Five small gearboxes in a floor robot each use two of these intermediate gears, so 2,000,000 are needed a year. Each turns on a fixed 2 mm steel pin between two 4.6 mm bosses, 8.3 mm apart. All teeth are module 0.6 at 20°. Measured from the lower boss, the slow side drives a last gear at 0.4 to 4.4 mm, with 42 teeth at 16.2 mm centres or 60 teeth at 21.6 mm, profile shift −0.35. The fast side takes a steel pinion at 4.7 to 8.5 mm, with 13 teeth at 18.3 mm or 20 teeth at 20.4 mm, shift +0.35. The two gears of a box mesh with each other at 18 mm, one sitting 3.4 mm higher. The worst tooth load is 40 N at a stall and 12 N in steady running; speed reaches 3,600 rpm in grease.

The centres fix the counts: 16.2 mm with 42 teeth leaves 12 on the slow side, and 20.4 mm with 20 leaves 48 on the fast side. The 18 mm spacing agrees, since 12 and 48 mesh there.

Acetal runs directly on a steel pin, so the 2.15 mm bore needs no bush. Twelve teeth would be undercut without a profile shift of about 0.3; +0.35 avoids that and matches the partners' −0.35. The large gear takes −0.35 in turn.

The small gear is 5 mm wide, to cover its 4 mm partner, and the large one 3 mm. At 40 N the small teeth see about 40 / (4 × 0.6 × 0.3) = 56 MPa, bearable for a stall only. A 1.2 mm recess in the large face leaves a 1.8 mm web beside a 1.9 mm rim, so the moulding shrinks evenly and stays round.

The part in CadQuery (millimetres):

```python
"""Cluster gear. z = 0 is the small gear's end face, 0.1 mm above the lower boss."""

import math
import cadquery as cq

MODULE, SHIFT, BACKLASH = 0.6, 0.35, 0.12
BIG = 48
SMALL = 12


def polar(r, angle):
    return r * math.cos(math.radians(angle)), r * math.sin(math.radians(angle))


def teeth(count, shift, z=0):
    """An involute gear's outline, with a tooth on +x."""
    pitch_r, pressure = MODULE * count / 2, math.radians(20)
    base, root, tip = pitch_r * math.cos(pressure), pitch_r + MODULE * (shift - 1.25), pitch_r + MODULE * (shift + 1)
    involute = lambda a: math.tan(a) - a
    thick = MODULE * (math.pi / 2 + 2 * shift * math.tan(pressure)) - BACKLASH / 2
    half = lambda r: math.degrees(thick / 2 / pitch_r + involute(pressure) - involute(math.acos(min(base / r, 1))))
    flank = [(r, half(r)) for r in (root, (root + tip) / 2, tip)]
    outline = cq.Workplane("XY", origin=(0, 0, z)).moveTo(*polar(root, -flank[0][1]))
    for a in (360 * k / count for k in range(count)):
        rise, fall = [polar(r, a - h) for r, h in flank], [polar(r, a + h) for r, h in flank[::-1]]
        outline = (
            outline.threePointArc(rise[1], rise[2])
            .lineTo(*fall[0])
            .threePointArc(fall[1], fall[2])
            .lineTo(*polar(root, a + 360 / count - flank[0][1]))
        )
    return outline.close()


big = teeth(BIG, -SHIFT, 5).extrude(3).rotate((0, 0, 0), (0, 0, 1), -180 / SMALL % (360 / BIG))

result = (
    teeth(SMALL, SHIFT)
    .extrude(5)
    .union(big)
    .cut(cq.Workplane("XY", origin=(0, 0, 8)).circle((MODULE * BIG - 5.8) / 2).circle(8 / 2).extrude(-1.2))
    .faces("<Z")
    .workplane(origin=(0, 0, 0))
    .cskHole(2.15, 2.15 + 2 * 0.3, 90)
)
```
